This is the last gear of a prosthetic wrist, 300 a year. A three-tooth pinion drives it: module 0.9, right-hand helix of 26 degrees, profile shift +1, teeth 5.5 mm wide, centres 17.5 mm, ratio 32:3. It rocks freely on a 7 mm hardened shaft, between a collar 9.4 mm across and 0.6 mm thick and a flat spring 5.25 mm from the collar's face. It drives that spring through three hardened 3 mm pins on an 8.8 mm radius. The greatest torque is 3.4 N m, in either direction. The housing leaves a room 32.2 mm across, greased and sealed, and every gram counts.

At 3.4 N m the teeth carry 3.4 / 0.016 = 212 N against a pinion that always uses the same three teeth, so the gear is 16MnCr5, hobbed and case-hardened. It has 32 teeth with a shift of -1, which balances the pinion's and keeps the centres at 17.5 mm; the tip circle is 31.7 mm.

A recess 10 mm across and 0.3 mm deep lets the rim reach past the shaft's collar, so the teeth keep their full 5.5 mm. The 7.02 mm bore is ground and 5.2 mm long. Each pin takes 129 N and is pressed into a hole that goes right through. Between the pins, three windows 7 mm wide save mass. They leave 1.5 mm of rim under the tooth roots and over 2 mm beside each pin.

The part in CadQuery (millimetres):

```python
"""Wrist gear. Rocks on the output shaft, whose collar takes its thrust one way and the elastic element's hub the other. Three pins, pressed into it, drive that element. The shaft's axis is Y, and the collar's face lies at y = 9.7."""

import math
import cadquery as cq


class Gear:
    def __init__(self, module, teeth, shift, helix, tip, backlash):
        self.module = module
        self.teeth = teeth
        self.shift = shift
        self.helix = helix
        self.tip = tip
        self.backlash = backlash


def polar(radius, angle, centre=(0, 0)):
    return (centre[0] + radius * math.cos(math.radians(angle)), centre[1] + radius * math.sin(math.radians(angle)))


def circle_of(count, radius, first=0, centre=(0, 0)):
    return [polar(radius, first + 360 * k / count, centre) for k in range(count)]


def pitch_radius(gear):
    return gear.module * gear.teeth / 2 / math.cos(math.radians(gear.helix))


def root_radius(gear):
    return pitch_radius(gear) + gear.module * (gear.shift - 1.25)


WRIST_GEAR = Gear(0.9, 32, -1, -26, 31.7, 0.06)
WRIST_TEETH_Y = (9.4, 14.9)
SHAFT_D = 7
COLLAR_D = 9.4
COLLAR_Y = (9.1, 9.7)
LINK_PIN_D = 3
LINK_PINS = circle_of(3, 8.8)
GEAR_BORE = SHAFT_D + 0.02
WRIST_GEAR_BLANK = [(GEAR_BORE, COLLAR_Y[1], 0.2), (COLLAR_D + 0.6, COLLAR_Y[1]), (COLLAR_D + 0.6, WRIST_TEETH_Y[0]), (WRIST_GEAR.tip, WRIST_TEETH_Y[0]), (WRIST_GEAR.tip, WRIST_TEETH_Y[1]),
                    (GEAR_BORE, WRIST_TEETH_Y[1])]


def across(y):
    """The side view's plane at y; its normal points to -y."""
    return cq.Workplane("XZ", origin=(0, y, 0))


def involute(gear):
    """The base radius, and half the angle that a tooth takes up there."""
    pressure = math.radians(20)
    slant = math.atan(math.tan(pressure) / math.cos(math.radians(gear.helix)))
    half = (math.pi / 2 + 2 * gear.shift * math.tan(pressure)) / gear.teeth - gear.backlash / (2 * pitch_radius(gear))
    return pitch_radius(gear) * math.cos(slant), half + math.tan(slant) - slant


def twist_rate(gear):
    """Radians that the teeth turn through in a millimetre."""
    return math.tan(math.radians(gear.helix)) / pitch_radius(gear)


def toothed(plane, gear, turn):
    """The outline of a gear's teeth, the first of them turned from the plane's x axis; radial lines join the flanks to the root."""
    (base, half), step, tip, root = involute(gear), 2 * math.pi / gear.teeth, gear.tip / 2, root_radius(gear)
    last = math.sqrt((tip / base) ** 2 - 1)
    line = [(base * math.hypot(1, roll), half - roll + math.atan(roll)) for roll in (last * k / 4 for k in range(5))]

    def spot(radius, angle):
        return (radius * math.cos(angle + turn), radius * math.sin(angle + turn))

    outline = cq.Workplane(plane).moveTo(*spot(base, -half))
    for k in range(gear.teeth):
        rising, falling = ([spot(r, k * step + way * a) for r, a in line[::-way]] for way in (-1, 1))
        outline = (
            outline.spline(rising[1:], includeCurrent=True)
            .threePointArc(spot(tip, k * step), falling[0])
            .spline(falling[1:], includeCurrent=True)
            .lineTo(*spot(root, k * step + half))
            .threePointArc(spot(root, (k + 0.5) * step), spot(root, (k + 1) * step - half))
            .lineTo(*spot(base, (k + 1) * step - half))
        )
    return outline.close()


def teeth(gear, start, end):
    """A toothed cylinder along Y, with a tooth on +X halfway along."""
    twist = (end - start) * twist_rate(gear)
    plane = cq.Plane(origin=(0, start, 0), xDir=(1, 0, 0), normal=(0, 1, 0))
    return toothed(plane, gear, -twist / 2).twistExtrude(end - start, math.degrees(twist))


(start, end), recess = WRIST_TEETH_Y, WRIST_GEAR_BLANK[1][0]

# The bore, its countersunk mouth and the collar's recess
bore = (
    cq.Workplane("XY")
    .polyline([
        (0, start),
        (recess / 2, start),
        (recess / 2, COLLAR_Y[1]),
        (GEAR_BORE / 2 + 0.2, COLLAR_Y[1]),
        (GEAR_BORE / 2, COLLAR_Y[1] + 0.2),
        (GEAR_BORE / 2, end),
        (0, end),
    ])
    .close()
    .revolve(360, (0, 0, 0), (0, 1, 0))
)

pins = across(end).pushPoints(LINK_PINS).circle(LINK_PIN_D / 2).extrude(end - start)

# A window between each two link pins
half_angle = math.radians(12)
windows = (
    across(end)
    .polarArray(9 * math.cos(half_angle), 60, 360, 3)
    .slot2D(2 * 9 * math.sin(half_angle) + 7, 7, 90)
    .extrude(end - start)
)

result = teeth(WRIST_GEAR, start, end).cut(bore).cut(pins).cut(windows)
```
